Behind the floor of a mains socket, the earth core needs a terminal that joins it to two rivets. Take the centre of the floor's rear face as datum, with x along the line of the rivets.

- The rivets, 1.6 mm thick, stand at x = 10 and -10 mm and clamp the terminal against two spacers flush with the floor.
- Two plastic tubes, 15.6 mm across, stand 9.5 mm either side of that line at x = 0. The terminal must pass between them.
- Further out it lies between ribs 5.8 mm apart.
- A stranded 1 mm² copper core comes from behind, parallel to the socket's axis, and is resistance-welded on.
- It carries fault current only, and soft plastic is later moulded round it.

Quantity: 100,000 a year.

The tubes leave 3.4 mm between them, so the tag narrows to a 2.6 mm waist with 0.4 mm free on each side. In 0.7 mm brass C260 that waist is 1.8 mm², and it carries only the far rivet's share of a fault. Elsewhere the tag is 4.8 mm wide, which gives the rivets metal to clamp and fits between the ribs.

Because the core arrives along the axis, one end is turned up to 6.5 mm. That gives about 5 mm of flat to weld against, without bending the core. It is the only bend, with an inside radius of 0.7 mm.

A progressive die pierces the rivet holes, cuts the outline and turns up the tail. The tag is tumbled to take off burrs and stays bare, so that no plating gets into the weld.

The model, in CadQuery:

```python
"""Earth tag."""

import cadquery as cq

PIN_PITCH = 19
RIVET_PITCH = 20
RIVET_HOLE_D = 1.7
TAG_T, TAG_BEND, TAG_L, TAG_W, TAG_WAIST, TAG_TAIL = 0.7, 0.7, 27, 4.8, 2.6, 6.5
PINS = [(0, PIN_PITCH / 2), (0, -PIN_PITCH / 2)]
RIVETS = [(side * RIVET_PITCH / 2, 0) for side in (1, -1)]


def make_earth_tag():
    outer = TAG_BEND + TAG_T  # outside radius of the bend
    x_out = (TAG_L + TAG_T) / 2
    x_in = x_out - TAG_T
    return (
        cq.Workplane("XZ")
        .moveTo(-TAG_L / 2, 0)
        .lineTo(x_out - outer, 0)
        .tangentArcPoint((outer, outer))
        .lineTo(x_out, TAG_TAIL)
        .lineTo(x_in, TAG_TAIL)
        .lineTo(x_in, outer)
        .tangentArcPoint((-TAG_BEND, -TAG_BEND))
        .lineTo(-TAG_L / 2, TAG_T)
        .close()
        .extrude(TAG_W / 2, both=True)
        .copyWorkplane(cq.Workplane("XY", origin=(0, 0, TAG_T)))
        .pushPoints(PINS)  # the waist passes between the tubes
        .hole(PIN_PITCH - TAG_WAIST)
        .pushPoints(RIVETS)
        .hole(RIVET_HOLE_D)
    )


result = make_earth_tag()
```
